Please design the cap that closes the cold end of a cryocooler's cylinder. It sees helium down to 30 K inside and a vacuum of 10⁻⁸ mbar outside. The strength case is 26 bar with a factor of 1.5 on yield. In service the pressure swings between 7 and 21 bar, 35 million times in 8,000 hours.

Heights are from the cylinder's end face. The cylinder is 304L, 90 mm outside and 87 mm inside, with a register 88.4 mm in diameter standing up 0.6 mm. Its bore is honed after the cap is on. An 85.8 mm displacer comes up to 11 mm and needs about 1 mm beyond that.

A copper sleeve with a 90.1 mm bore surrounds the cap up to 19 mm, then widens to its end face at 22 mm. A cold panel lies across that face, so the cap must stay below it. Yearly need: 400.

A flat disc welded straight on the cylinder would put the weld at the corner, where the plate bends with every pressure swing. This cap is therefore a cup. Its 12 mm skirt moves the butt weld away from that corner, and a 1.2 mm radius eases the corner itself.

It is turned from 304L, like the cylinder, so the two fuse without filler. An 88.5 mm recess, 0.6 mm deep, centres it on the register. The skirt's bore is 87.2 mm, 0.1 mm clear of the cylinder's bore on each side, so the hone can run out past the weld.

The plate is 8 mm thick. Taken as simply supported, it sees 1.24 × 2.6 × 43.6² / 8² = 96 MPa against 170 MPa yield, a factor of 1.8. The 1.4 mm skirt sees 2.6 × 43.6 / 1.4 = 81 MPa. The top ends at 20 mm, 2 mm below the panel.

The model, in FreeCAD:

```python
"""End cap. A cup: its skirt keeps the butt weld away from the corner that bends, and lets the hone run out.

Here z = 0 is the plate's inner face, 12 mm above the cylinder's end face.
CAP_Z and CYLINDER_TOP are heights in the whole cold head; only their difference counts here.
"""

import FreeCAD as App
import Part
from FreeCAD import Vector

CYLINDER_D = 90
CAP_Z = 367
CYLINDER_TOP = 374
CAP_T, CAP_CROWN_D = 8, 84
WELD_PLAY = 0.1
SKIRT_L, SKIRT_BORE, SKIRT_ROOT, REGISTER_D, REGISTER_L = 12, 87.2, 1.2, 88.4, 0.6


def disc(d, z0, z1):
    return Part.makeCylinder(d / 2, z1 - z0, Vector(0, 0, z0))


def taper(d0, d1, z0, z1):
    return Part.makeCone(d0 / 2, d1 / 2, z1 - z0, Vector(0, 0, z0))


def rims(part, *places):
    """The circular edges about z that lie at the given (diameter, height)."""
    return [e for e in part.Edges if isinstance(e.Curve, Part.Circle) for d, z in places
            if abs(e.Curve.Radius - d / 2) < 1e-4 and (e.Curve.Center - Vector(0, 0, z)).Length < 1e-4]


edge = CYLINDER_TOP - CAP_Z
p = disc(CYLINDER_D, -SKIRT_L, edge)
p = p.fuse(taper(CAP_CROWN_D, CAP_CROWN_D - 2, edge, CAP_T))
p = p.cut(disc(SKIRT_BORE, -SKIRT_L, 0))
p = p.cut(disc(REGISTER_D + WELD_PLAY, -SKIRT_L, REGISTER_L - SKIRT_L)).removeSplitter()
p = p.makeFillet(SKIRT_ROOT, rims(p, (SKIRT_BORE, 0)))

result = p
Part.show(result)
```
